Please design the rotating top of a drone's outrunner motor. It joins shaft, magnet ring and propeller, and should help cool the windings. Heights are from the top face of the upper bearing's inner ring, on which the part rests.

- Shaft: 12.04 mm press diameter from 1 to 12 mm high, with a 16 mm head above.
- Magnet ring: 88 mm outside, 85 mm bore, top edge at 6.5 mm, magnets inside it up to 4 mm. It is glued on, and runs about 0.4 mm clear of the stator.
- Windings: up to 7.5 mm high between 31 and 37.5 mm radius. Air can rise through them from below.
- Propeller hub: sits at 12 mm, held by four M3 screws at x ±8, y ±15 that reach 5.5 mm down.

Peak load is 147 N of thrust and 5 N·m at 4,200 rpm, outdoors in spray. Volume: 12,000 a year.

With 0.4 mm between magnets and stator, the magnet ring must run true to the shaft. The bell is die-cast in aluminium, and its nose, bore and magnet spigot are then turned in one chucking. The 12 mm bore grips the shaft over 11 mm.

The propeller's screws go into a solid middle 5.5 mm thick. At 17 mm from the axis, 5 N·m puts 5 / 0.017 = 294 N on the four together.

Outside this middle the bell is a fan. A 2 mm lid reaches 39.5 mm radius, and a separate rim carries the magnets on a spigot 2.1 mm long. Eighteen vanes, about 2 mm thick, join lid and rim and leave a slit of about 2 mm between them. As they turn, they draw air up through the windings and throw it out by the slit. The vanes run 0.5 mm above the windings, so the winding height has to be checked on every stator.

The part in build123d (millimetres):

```python
"""Bell. A lid and a rim, joined by the vanes that draw air up through the windings.

z points up along the shaft; the top face of the upper bearing's inner ring, from which the brief counts heights, lies at z = 53.
"""

from build123d import *

DRAFT = 0.6  # mouldings
CAST_DRAFT, CAST_STOCK = 2, 0.3  # die castings
MOTOR_R = 44
BEARING_D = 12
BEARING_W = 6
BEARINGS_Z = (22.5, 47)
SPIGOT_END = 57.4
RING_TOP = 59.5
RING_BORE = 85
BELL_TOP = 65
VANES, VANE_T, VANE_Z, LID_R, LID_Z = 18, 2, 61, 39.5, 63  # the bell is a fan: air leaves by the slit round its lid
HUB_SCREWS = [(x, y) for x in (-8, 8) for y in (-15, 15)]  # clear of the spread blades, so that the propeller comes off whole
Z = Vector(0, 0, 1)
ADD = Mode.ADD
CUT = Mode.SUBTRACT


def polygon(points, plane=Plane.XY, r=0):
    with BuildSketch(plane) as sketch:
        Polygon(*points, align=None)
        if r:
            fillet(sketch.vertices(), r)
    return sketch.sketch


def oblong(u0, u1, v0, v1, plane=Plane.XY, r=0):
    (u0, u1), (v0, v1) = sorted((u0, u1)), sorted((v0, v1))
    return polygon([(u0, v0), (u1, v0), (u1, v1), (u0, v1)], plane, r)


def facing(at, way):
    return Plane(origin=at, z_dir=way)


def turn(profile, plane=Plane.XY, mode=ADD):
    """Revolves (radius, height) points about the plane's normal."""
    section = polygon(profile, Plane(plane.origin, x_dir=plane.x_dir, z_dir=-plane.y_dir))
    revolve(section, Axis(plane.origin, plane.z_dir), mode=mode)


def ribs(lines, z0, z1, t, taper=DRAFT):
    with BuildPart(mode=Mode.PRIVATE) as net:
        feet = []
        for a, b in lines:
            run = Vector(b) - Vector(a)
            feet.append(oblong(0, run.length, -t / 2, t / 2, Plane(Vector(a) + Z * z0, x_dir=run, z_dir=Z)).face())
        extrude(feet, z1 - z0, taper=taper)
    return net.part


def spun(point, angle):
    return tuple(Vector(point).rotate(Axis.Z, angle))[:2]


def hole(at, along, d, depth, **more):
    """A drilled hole; tap and tap_depth if it is threaded, ream if it is reamed."""
    return dict(at=tuple(Vector(at)), along=tuple(Vector(along)), d=d, depth=depth, **more)


def drill(holes):
    for h in holes:
        r, point = h.get("ream", h["d"]) / 2, 0.3 * h["d"]
        mouth = [(h["tap"] / 2, 0), (h["tap"] / 2, h["tap_depth"]), (r, h["tap_depth"])] if "tap" in h else [(r, 0)]
        turn([(0, 0), *mouth, (r, h["depth"]), (0, h["depth"] + point)], facing(h["at"], h["along"]), CUT)


SEAT_TOP = BEARINGS_Z[1] + BEARING_W
BELL_HOLES = [hole((x, y, BELL_TOP), -Z, 2.5, 9, tap=3, tap_depth=7) for x, y in HUB_SCREWS]
machined = True

stock, lean = (0, 0) if machined else (CAST_STOCK, 0.4)
bore, spigot, shoulder = BEARING_D / 2 - stock, RING_BORE / 2 + stock, RING_TOP - stock
vane = [(20, VANE_Z), (MOTOR_R - 1, VANE_Z), (MOTOR_R - 1.2, LID_Z - 0.5), (LID_R - 0.5, BELL_TOP - 1), (20, BELL_TOP - 1)]
with BuildPart() as bell:
    turn([(bore, SEAT_TOP - stock), (7.7, SEAT_TOP - stock), (8.1, 58.5), (9, 59.5), (20.5, 59.5), (23, LID_Z), (LID_R, LID_Z),
          (LID_R - 0.1, BELL_TOP - 0.8), (LID_R - 2, BELL_TOP), (bore - lean, BELL_TOP)])
    turn([(LID_R + 1.2, VANE_Z), (LID_R + 1.4, SPIGOT_END), (spigot, SPIGOT_END), (spigot, shoulder), (MOTOR_R, shoulder), (MOTOR_R - 0.1, VANE_Z + 0.5),
          (LID_R + 2.5, VANE_Z + 0.5)])
    extrude([polygon(vane, Plane.XZ.rotated((0, 0, 360 / VANES * k))).face() for k in range(VANES)], VANE_T / 2, both=True)
    add(ribs([[spun((r, 0), 360 / VANES * k) for r in (19.5, LID_R - 0.3)] for k in range(VANES)], LID_Z + 0.5, VANE_Z, VANE_T + 0.3, CAST_DRAFT))
    if machined:
        drill(BELL_HOLES)

result = bell.part
```
